- Covers the outer end of a hip drive on a worn walking frame, against knocks, dust and fingers.
- Datum: the hip axis; x backward, y up, z outward from the leg tube's plane.
- Drive: 73 mm across, with a circuit board whose screw heads reach z = 64.5.
- Mounting plate: z = 41 to 47, 48 mm radius about the axis, with an arm up and back to x = 98, y = 72. Screw holes of 3.4 mm at (42, 48) and (72, 26), reached from the inside.
- The thigh's cover turns below z = 24, with a 57 mm radius.
- A dark trim plate, 1.5 mm thick, lies flush in the outer face: a teardrop of radius 27 at (4, 2) and 7 at (62, 40).
- Nothing may stand beyond z = 100.
- 20 a year; no mould can be paid for.

With 20 pieces and no mould, the cover is sintered from PA12, then filled and painted.

Its shape follows what it hides: a drum of 57 mm radius over the drive, in line with the thigh's cover, and a tail up and back over the plate's arm. It starts at z = 26, 2 mm clear of the turning cover, and so wraps the plate's edge too.

The outer face is at z = 69. The trim's recess is 1.5 mm deep and the wall under it 1.5 mm, so the inside lies at z = 66, 1.5 mm above the board's screws. The recess has bevelled sides that frame the trim plate.

Two 8 mm posts stand on the plate over its holes and take tapping screws in 2.3 mm pilots. Three 6 mm feet without screws rest on the plate near its other edges, so a knock doesn't rock the thin shell. The sides lean inward and the outer edge is rounded at 9 mm.

The part in build123d (millimetres):

```python
"""Left hip cover."""

import math
from functools import cache
from build123d import *

DRIVE_Z = -12  # output face, from the plane of the tubes
FLANGE_Z = (43, 50, 53)
PLATE_Z = (DRIVE_Z + FLANGE_Z[2], DRIVE_Z + FLANGE_Z[2] + 6)
HIP_COVER_SCREWS, HIP_COVER_FEET = [(42, 48), (72, 26)], [(83, 66), (-17, -38), (-25, 34)]
WALL = 1.5
OUTER_Z = 69
INSERT_T = 1.5
INSERT_BEVEL = 3
HIP_DRUM_R, HIP_TAIL, HIP_COVER_Z = 57, [(1, -1.5, 54.5), (86, 55, 26)], 26
HIP_INSERT = [(4, 2, 27), (62, 40, 7)]
GUARD_Z = 74
OUT = (0, 0, 1)
FROM_TOP = (Align.CENTER, Align.CENTER, Align.MAX)


def sin(a):
    return math.sin(math.radians(a))


def cos(a):
    return math.cos(math.radians(a))


def level(spots, z):
    return [(x, y, z) for x, y, *_ in spots]


def hull(circles, grow=0):
    """The face wrapped round circles (x, y, r), which are listed anticlockwise."""
    circles = [(Vector(x, y), r + grow) for x, y, r in circles]
    normals = []
    for (a, ra), (b, rb) in zip(circles, circles[1:] + circles[:1]):
        normals.append(math.degrees(math.atan2((b - a).Y, (b - a).X) - math.acos((ra - rb) / (b - a).length)))
    on = lambda k, a: circles[k % len(circles)][0] + Vector(cos(a), sin(a)) * circles[k % len(circles)][1]
    edges = []
    for k, after in enumerate(normals):
        before = normals[k - 1]
        edges += [Edge.make_three_point_arc(on(k, before), on(k, before + (after - before) % 360 / 2), on(k, after)), Edge.make_line(on(k, after), on(k + 1, after))]
    return Face(Wire(edges))


def facing(spots, way):
    return Locations(*[Plane(spot, z_dir=-Vector(way)) for spot in spots])


def pegs(spots, way, d, length, mode=Mode.ADD):
    with facing(spots, way):
        Cylinder(d / 2, length, align=FROM_TOP, mode=mode)


def drilled(spots, way, d, depth, lead_in=0):
    pegs(spots, way, d, depth, Mode.SUBTRACT)
    if lead_in:
        with facing(spots, way):
            Cone(d / 2, d / 2 + lead_in, lead_in, align=FROM_TOP, mode=Mode.SUBTRACT)


def rim(part, z):
    return part.edges().filter_by(lambda e: abs(e.bounding_box().min.Z - z) < 1e-3 and abs(e.bounding_box().max.Z - z) < 1e-3)


def pod(face, z0, z1, lean, edge):
    """A drum or teardrop that narrows outward, with its outer edge rounded."""
    with BuildPart() as body:
        extrude(Plane.XY.offset(z0) * face, z1 - z0, dir=OUT, taper=lean)
        fillet(rim(body.part, z1), edge)
    return body.part


def bevelled(base, top, z0, z1, mode=Mode.ADD):
    add(Solid.make_loft([Plane.XY.offset(z) * face.outer_wire() for face, z in ((base, z0), (top, z1))], ruled=True), mode=mode)


def insert_recess(circles, face=OUTER_Z):
    bevelled(hull(circles, 0.3), hull(circles, 0.3 + 2 * INSERT_BEVEL), face - INSERT_T, face + INSERT_T, Mode.SUBTRACT)


ROOF_Z, GUARD_ROOF_Z = (z - INSERT_T - WALL for z in (OUTER_Z, GUARD_Z))


@cache
def make_left_hip_cover():
    with BuildPart() as cover:
        for inset, top, mode in ((0, OUTER_Z, Mode.ADD), (WALL, ROOF_Z, Mode.SUBTRACT)):
            add(pod(Face(Wire.make_circle(HIP_DRUM_R - inset)), HIP_COVER_Z, top, 6, 9 - inset), mode=mode)
            add(pod(hull(HIP_TAIL, -inset), HIP_COVER_Z, top, 8, 9 - inset), mode=mode)
        pegs(level(HIP_COVER_SCREWS, PLATE_Z[1]), OUT, 8, ROOF_Z - PLATE_Z[1] + 0.5)
        pegs(level(HIP_COVER_FEET, PLATE_Z[1]), OUT, 6, ROOF_Z - PLATE_Z[1] + 0.5)
        drilled(level(HIP_COVER_SCREWS, PLATE_Z[1]), OUT, 2.3, 10)
        insert_recess(HIP_INSERT)
    return cover.part


result = make_left_hip_cover()
```
